This piece closes the top of a pool cleaner's dry housing and is its charging socket. Zero is the top of a round neck, z up.

- **Neck:** 34.4 mm outside, bore 28.4 mm at the roof, drafted to 28.7 mm near the top, then widened to 30.7 mm over the top 2.2 mm for a seal. The housing's roof is at z = -20; two 2.9 mm tapping screws come up through it at (-5.5, ±6.8).
- **Switch ring:** turns round the neck, 0.2 mm below its top, and must not lift off. Its bore there is 34.9 mm; above that it leaves 39.8 mm free, up to its rim at z = 4. An O-ring between ring and neck, there for friction, lets no water down.
- **Charger plug:** nose 8 x 18 mm, long side along y, with a groove 2.5 mm wide and 1.5 mm deep on its +x side. It needs two 3 mm pins at y = ±4.
- **Lamp:** 3 mm, at x = 10.

Pins and lamp are sealed with resin from below. Depth 2 m, full sun, 50,000 a year.

It sits in the sun, so it is ASA. A disc 39 mm across and 3 mm thick covers the neck and overhangs it by 2.3 mm, which keeps the switch ring down.

Below, a spigot enters the neck and backs a 1.5 mm O-ring, squeezed by about 24%. The spigot is hollow and serves as the cup for the resin. Water pressure pushes the plate inward onto the neck, so the screws don't carry it. Their two bosses reach down to the roof, and the screws enter from the dry side: no screw hole passes through the plate.

On top, a shroud of 12 x 22 mm rises to 16 mm round the pins. A rib inside fits the plug's groove, so the poles can't be swapped, and a low rib parts the pins. A 2.5 mm slot in each end opens the shroud down to its floor, at z = 4.5. A floor level with the disc's top, at z = 3, wouldn't drain before charging: the switch ring's rim stands 1 mm higher and would keep water round both pins, which then corrode under the charger's voltage. The raised floor lies 0.5 mm above the rim, so the water runs out through the slots and off over the ring. What stays on the disc outside the shroud touches no metal. Drops can still cling to the floor and wet a pin.

The low rib rises 1 mm above this floor, to z = 5.5. The pins end at z = 10, so 4.5 mm of each is left for the plug. The price is a floor 4.5 mm thick, which takes about (4.5 / 3)² = 2.25 times as long to cool in the mould as the disc.

CAD program (build123d, mm):

```python
"""Socket plate. Charging socket and lamp holder, which plugs the lid's neck; its origin is on its underside."""

import math
from build123d import *

DRAFT = 1
FINE_DRAFT = 0.6
SIDES = (-1, 1)
PILOT_29 = 1.15
LID_TOP = 231
PLATE_R, SHROUD, SHROUD_TOP, SHROUD_SLOT = 19.5, (12, 22), 267, 2.5
NECK_TOP = 251
PLATE_T = 3
SHROUD_FLOOR = 4.5  # above the switch ring's rim at z = 4, so that the water runs off over it
PIN_Y = 4
LAMP_X = 10
PLATE_SCREWS = [(-5.5, 6.8), (-5.5, -6.8)]
NECK_BORE = 14.2
GLAND_DEPTH = 2.2
PIN_R = 1.5


def tan(degrees):
    return math.tan(math.radians(degrees))


def post(x, y, root, tip, r, draft=FINE_DRAFT):
    """A round boss or core pin along z, of radius r at its tip; it thickens toward its root."""
    height, plane = abs(tip - root), Plane((x, y, root), (1, 0, 0), (0, 0, tip - root))
    return Solid.make_cone(r + height * tan(draft), r, height, plane) if draft else Solid.make_cylinder(r, height, plane)


def pilot(x, y, mouth, floor, r):
    """A tapping screw's cored hole along z; it narrows by half a degree from its mouth."""
    return post(x, y, mouth, floor, r + 0.05 - abs(floor - mouth) * tan(0.55), 0.55)


def outline(length, width, r=0):
    face = Face.make_rect(length, width)
    return face.fillet_2d(r, face.vertices()) if r else face


def pad(x, y, length, width, root, tip, r=0, draft=DRAFT, at=None):
    """A rib, block or pocket along z that narrows from its root to its tip; its sizes hold at the height `at`, or at the tip."""
    grow = abs((tip if at is None else at) - root) * tan(draft)
    face = Plane((x, y, root), (1, 0, 0), (0, 0, tip - root)) * outline(length + 2 * grow, width + 2 * grow, r and r + grow)
    return Solid.extrude_taper(face, (0, 0, tip - root), draft) if draft else Solid.extrude(face, (0, 0, tip - root))


def socket_cup():
    return post(0, 0, -GLAND_DEPTH - 3, 0, NECK_BORE - 1.3)


top, foot = SHROUD_TOP - NECK_TOP, LID_TOP - NECK_TOP
with BuildPart() as part:
    Cylinder(PLATE_R, PLATE_T, align=(Align.CENTER, Align.CENTER, Align.MIN))
    add(pad(0, 0, *SHROUD, PLATE_T, top, 2))
    add(pad(0, 0, SHROUD[0] - 3, SHROUD[1] - 3, top + 1, SHROUD_FLOOR, 1, at=top), mode=Mode.SUBTRACT)
    # a slot in each end opens the shroud down to its floor, and a rib parts the two pins
    add(pad(0, 0, SHROUD_SLOT, SHROUD[1] + 4, top + 1, SHROUD_FLOOR), mode=Mode.SUBTRACT)
    add(pad(0, 0, SHROUD[0] - 2, 1.2, PLATE_T, PLATE_T + 2.5))
    add(pad(SHROUD[0] / 2 - 1.8, 0, 2.4, 1.6, PLATE_T, top - 0.5))  # the plug's key
    add([post(x, y, 0, foot + 0.1, 2.9) for x, y in PLATE_SCREWS])
    add([pilot(x, y, foot, foot + 10.8, PILOT_29) + post(x, y, foot, 0.6, 0.9) for x, y in PLATE_SCREWS], mode=Mode.SUBTRACT)
    add(post(0, 0, 0, -GLAND_DEPTH - 2, NECK_BORE - 0.02) - socket_cup())
    add([post(0, side * PIN_Y, -1, SHROUD_FLOOR + 1, PIN_R - 0.04, 0) for side in SIDES] + [post(LAMP_X, 0, -1, PLATE_T + 1, 1.55, 0)], mode=Mode.SUBTRACT)

result = part.part
```
